- Side wall of the outer box of a robot's telescopic arm, which a pair of actuators lifts. Thirty a year.
- Datum: shoulder axis, u along the arm, w up, in mm.
- Shoulder bush, 14 outside, at (0, 0). Lift bar, 16, at (175, 97). Actuator pin, 10, at (30, 40).
- Floor and roof, 8 thick, centred at w −14.5 and 112, reach u 664: M5 at u 140, 342 and 544; 4 mm dowels at 24 and 647.
- A doubling plate outside covers the root to u 82: M5 at u 52, w 23, 55 and 87. End plate: M5 at u 2, w 47 and 89.
- Ball slide inside: M4 at u 211, 403 and 627, w 40. Its screws come from outside.
- Loads: 92 N m of bending at the lift bar, and up to 1.5 kN from the bar.
- Outdoors.

The wall is deep, so it can be thin. At 138 mm high and 3 mm thick, less the lift bar's hole, its section modulus is about 7,050 mm³, and 92 N m gives 13 MPa. The bar presses on its hole with 1,500 / (16 × 3) = 31 MPa, so no boss is needed there. The root has its doubling plate.

It is 6061-T6, 678 mm long, laser cut and powder coated black. The holes for the bush and the lift bar have no clearance added, as play there would show at the gripper. A laser is only true to about 0.1 mm, and powder takes 0.12 to 0.2 mm off a hole's diameter, so the bar would not go in as coated. These two holes are therefore cut 0.3 mm under the model's size, and reamed to 14 H7 and 16 H7 after coating. The actuator pin has 0.2 mm. Its hole and those of the dowels are plugged during coating, or the powder would use up their play.

The rear dowels get round holes and the front ones slots, so that 623 mm of tolerance cannot jam the box. The slide's three screws are countersunk from outside to lie flush. A row of six 6.6 mm holes at w 96 is spare. The edges stand 1.5 to 2 mm past floor and roof.

The model, in FreeCAD:

```python
"""Left boom side, laid flat: u lies along x and w along y, from the shoulder axis; the outer face looks down, toward -z."""

import FreeCAD as App
import Part
from FreeCAD import Vector

Z = Vector(0, 0, 1)
CLEAR = {2.5: 2.9, 3: 3.4, 4: 4.5, 5: 5.5, 6: 6.6, 8: 9, 10: 11}  # clearance holes, ISO 273 medium
DOWEL = 4
BOOM_T = 3
BOOM_REAR = -14
BOOM_FRONT = 664
BOOM_LOW = -20
BOOM_HIGH = 118
WEB_T = 8
SLIDE_DEEP, SLIDE_PLAY = 10, 0.5  # a ball slide wants 0.2 to 0.8 more room than it is thick
SLIDE_GAP = SLIDE_DEEP + SLIDE_PLAY
FLOOR_W, ROOF_W = -SLIDE_GAP - WEB_T / 2, BOOM_HIGH - 6  # middles of the bottom and top plates
BOOM_SCREWS = (140, 342, 544)
BOOM_DOWELS = (24, 647)
SPARE_HOLES, SPARE_W = (101, 262, 308, 345, 510, 583), 96
CHEEK_BOLTS, END_PLATE_U, END_PLATE_SCREWS = [(52, 23), (52, 55), (52, 87)], 2, (47, 89)
SHOULDER_BUSH = 14
LIFT_U = 175
LIFT_W = 97
LIFT_BAR = 16
REACH_U = 30
OUTER_RAIL_HOLES = (37, 261, 453)
OUTER_RAIL_U = [BOOM_FRONT - h for h in OUTER_RAIL_HOLES]
INNER_H = 80
AXIS_W = INNER_H / 2


def holes(d, places):
    return [Part.makeCylinder(d / 2, 2 * BOOM_T, Vector(x, y, -BOOM_T)) for x, y in places]


def countersinks(thread, places, inward):
    r = 1.12 * thread + 0.02  # ISO 10642
    cones = [Part.makeCone(r, 0, r, place, inward) for place in places]
    return [cone.fuse(hole) for cone, hole in zip(cones, holes(CLEAR[thread], [(p.x, p.y) for p in places]))]


def boom_root(front, r):
    root = Part.makeBox(front - BOOM_REAR, BOOM_HIGH - BOOM_LOW, BOOM_T, Vector(BOOM_REAR, BOOM_LOW, -BOOM_T / 2))
    corners = [(BOOM_REAR, BOOM_LOW, 14), (front, BOOM_LOW, r), (front, BOOM_HIGH, r), (BOOM_REAR, BOOM_HIGH, 8)]
    for x, y, radius in corners:
        edges = [e for e in root.Edges if e.CenterOfMass.distanceToPoint(Vector(x, y, 0)) < 0.01]
        root = root.makeFillet(radius, edges)
    return root


def slot(x, y, length, width):
    """A slot along x; length is between the centres of its ends."""
    h, r, z = length / 2, width / 2, -BOOM_T
    a, b = Vector(x - h, y - r, z), Vector(x + h, y - r, z)
    c, d = Vector(x + h, y + r, z), Vector(x - h, y + r, z)
    wire = Part.Wire([
        Part.LineSegment(a, b).toShape(),
        Part.Arc(b, Vector(x + h + r, y, z), c).toShape(),
        Part.LineSegment(c, d).toShape(),
        Part.Arc(d, Vector(x - h - r, y, z), a).toShape(),
    ])
    return Part.Face(wire).extrude(Z * (2 * BOOM_T))


def dowel_seats(stations, heights):
    """A hole for the rear dowel of each plate, and a slot for its front one."""
    seats = holes(DOWEL + 0.2, [(stations[0], w) for w in heights])
    return seats + [slot(stations[1], w, 1, DOWEL + 0.2) for w in heights]


side = 1

plate = boom_root(BOOM_FRONT, 2)
cuts = holes(SHOULDER_BUSH, [(0, 0)])
cuts += holes(LIFT_BAR, [(LIFT_U, LIFT_W)])
cuts += dowel_seats(BOOM_DOWELS, (FLOOR_W, ROOF_W))
cuts += holes(10.2, [(REACH_U, AXIS_W)])
cuts += holes(CLEAR[5], [(u, w) for u in BOOM_SCREWS for w in (FLOOR_W, ROOF_W)] + CHEEK_BOLTS + [(END_PLATE_U, w) for w in END_PLATE_SCREWS])
cuts += holes(6.6, [(u, SPARE_W) for u in SPARE_HOLES])
cuts += countersinks(4, [Vector(u, AXIS_W, -side * BOOM_T / 2) for u in OUTER_RAIL_U], Z * side)

result = plate.cut(cuts).removeSplitter()
Part.show(result)
```
